- The wheel core that throws foam rings out of a toy; a rubber tyre on it grips the ring's edge.
- Turns at about 9,300 rpm on a motor's 2 mm knurled steel shaft, which comes from above and ends 2.2 mm below the floor's top, in a 6.5 mm hole. Torque: 0.7 mN·m running, 2.7 mN·m at stall.
- Datum: the launcher's floor. The room ends 5.2 mm above it, at the motor's boss.
- Rings are 32 mm across and 4 mm thick, and slide on the floor. They roll along a wall 41 mm from the shaft's axis, so the tyre squeezes them by 1.7 mm.
- Tyre, as moulded: bore 14.9 mm, outside 20 mm, width 3.6 mm. On the core it must measure about 21.4 mm outside, and may not creep down to the floor.
- Only the tyre may touch a ring.
- It has to run true, since it sits in a toy robot's head.
- Yearly need: 60,000.

At 9,300 rpm balance comes first, so this is one round acetal moulding, fed at its hub.

**Rim.** It is 16.6 mm across and 3.6 mm wide. The tyre's bore is stretched by a ninth, and its grip has to outlast the speed that tries to lift it off.

**Lip.** A disc 17.6 mm across and 0.8 mm thick lies under the rim. The tyre stands on its ledge of 0.5 mm and can't creep down. The lip stays 1.9 mm inside the tyre's surface, and the tyre squeezes a ring by 1.7 mm, so the lip clears the ring by 0.2 mm. A lip 18.2 mm across would stay only 1.6 mm inside and could brush the ring by 0.1 mm, and only the tyre may.

**Height.** The whole piece is 4.4 mm tall. In the 5.2 mm room that leaves 0.3 mm below and 0.5 mm above. The tyre then covers 2.9 mm of a ring's 4 mm edge.

**Hub.** The 1.92 mm bore is pressed on the knurled 2 mm shaft over nearly the full height. A stall puts only 2.7 N on the shaft's surface. Rim and web are about 1.4 mm thick, so they cool alike and stay round.

The part in FreeCAD (millimetres):

```python
"""Rotor. Its tyre stands on a lip. z = 0 is the lip's top, 1.1 mm above the launcher's floor."""

import FreeCAD as App
import Part
from FreeCAD import Vector

PIN_PRESS = 1.92
ROTOR_RIM = 16.6
ROTOR_W = 3.6
ROTOR_LIP = (17.6, 0.8)


def turned(profile):
    """A solid of revolution; the profile's points are level and radius."""
    points = [Vector(radius, 0, level) for level, radius in profile]
    face = Part.Face(Part.makePolygon(points + points[:1]))
    return face.revolve(Vector(0, 0, 0), Vector(0, 0, 1), 360)


r, (lip, t) = ROTOR_RIM / 2, ROTOR_LIP
rotor = turned([(-t, PIN_PRESS / 2), (-t, lip / 2), (0, lip / 2), (0, r), (ROTOR_W, r), (ROTOR_W, r - 1.3), (0.6, r - 1.4),
                (0.6, 2.6), (ROTOR_W, 2.5), (ROTOR_W, PIN_PRESS / 2 + 0.3), (ROTOR_W - 0.3, PIN_PRESS / 2)])

result = rotor
Part.show(result)
```
